- Toothed rim of a filter turret: a motor drives it, and a thumb can turn it directly.
- Turret disc, of 6061 aluminium: 111 mm seat, from 2 to 6 mm below the disc's top face. Above the seat is a flange 115.4 mm across and 2 mm thick.
- Brass pinion: module 0.6, 24 teeth, 20° pressure angle, 68.5 mm from the turret axis, reaching from 0.3 mm above the disc's top face to 5.7 mm below.
- The motor gives 14 N mm; turning the disc out of its detent takes up to 85 N mm. A quarter turn must be a whole number of 1.8° motor steps.
- Thumb force: 3 N at most.
- The housing leaves a 126 mm round well, and a fixed bridge is 1 mm above the disc.
- Users should see on the top face where the four places are, 90° apart.
- 5 to 30 °C; 200 pieces a year.

With 204 teeth of module 0.6, the ring meets the 24-tooth pinion at 68.4 mm; the extra 0.1 mm is play. The ratio is 8.5, so 14 N mm becomes 119 N mm against the 85 needed, and a quarter turn takes 90 x 8.5 / 1.8 = 425 whole steps. The teeth are also cut 0.1 mm thin for backlash.

I turn the blank from 6061-T6 and hob the teeth. The metal matches the disc, so the fit does not change with room temperature. The bore is 0.09 mm smaller than its seat. Warming the ring by 100 K opens it by 111 x 23e-6 x 100 = 0.26 mm, enough to drop it on. Once cold, it is stretched to at most 0.09 / 111 x 69,000 = 56 MPa.

A step in the bore clears the disc's flange and lets the top faces lie flush. At 123.6 mm over the teeth, 1.2 mm remains to the well. Four shallow ticks mark the places, with sixteen small pits between them.

The part in build123d (millimetres):

```python
"""Gear ring, on the turret's axis. Heights count from the housing's underside, 53 mm below the disc's top face."""

from math import acos, cos, degrees, radians, sin, tan
from build123d import *

MODULE = 0.6
RING_TEETH = 204
BACKLASH = 0.1
DISC_TOP = 53
RING_Z = 47.5
FLANGE_Z = 51
DISC_R = 57.7
SEAT_R = 55.5
PIT_R = 59.2
TICK = (2, 0.8, 0.3)


def polar(r, angle, x=0):
    return x + r * cos(radians(angle)), r * sin(radians(angle))


HIGH = (Align.CENTER, Align.CENTER, Align.MAX)
CUT = Mode.SUBTRACT


def holes(plane, points, d, depth, sink=0):
    """Holes into the face that `plane` lies on; sink: the diameter of a 90 degree countersink."""
    with Locations(plane), Locations(*points):
        Cylinder(d / 2, depth, align=HIGH, mode=CUT)
        if sink:
            Cone(0, sink / 2, sink / 2, align=HIGH, mode=CUT)


def level(z):
    return Plane.XY.offset(z)


def prism(sketch, z0, z1, mode=Mode.ADD):
    extrude(level(z0) * sketch, z1 - z0, (0, 0, 1), mode=mode)


def teeth(count):
    """Involute gear outline, a tooth on +x."""
    pitch_r = MODULE * count / 2
    base, radii = pitch_r * cos(radians(20)), (pitch_r - 1.25 * MODULE, pitch_r, pitch_r + MODULE)
    involute = lambda r: degrees(tan(a := acos(min(base / r, 1))) - a)
    half = lambda r: 90 / count - degrees(BACKLASH / 2 / pitch_r) + involute(pitch_r) - involute(r)
    flanks = [[polar(r, k * 360 / count + s * half(r)) for r in radii[::-s]] for k in range(count) for s in (-1, 1)]
    with BuildSketch() as gear:
        if count > 100:  # the hobbed involutes of so large a wheel are drawn straight
            Polygon(*[p for flank in flanks for p in flank[::2]], align=None)
        else:
            with BuildLine():
                for flank, following in zip(flanks, flanks[1:] + flanks[:1]):
                    ThreePointArc(*flank)
                    Line(flank[2], following[0])
            make_face()
    return gear.sketch


RING_BORE_R, RING_STEP_R = SEAT_R - 0.045, DISC_R + 0.1
PIT, PITS = (1.2, 0.4), [polar(PIT_R, 11.25 + 22.5 * k) for k in range(16)]

with BuildPart() as ring:
    prism(teeth(RING_TEETH), RING_Z, DISC_TOP)
    holes(level(DISC_TOP), [(0, 0)], 2 * RING_BORE_R, DISC_TOP - RING_Z)
    holes(level(DISC_TOP), [(0, 0)], 2 * RING_STEP_R, DISC_TOP - FLANGE_Z)
    holes(level(DISC_TOP), PITS, *PIT)
    with BuildSketch(level(DISC_TOP)), PolarLocations(PIT_R, 4):  # a tick at each of the turret's four places
        SlotOverall(*TICK[:2])
    extrude(amount=-TICK[2], mode=CUT)

result = ring.part
```
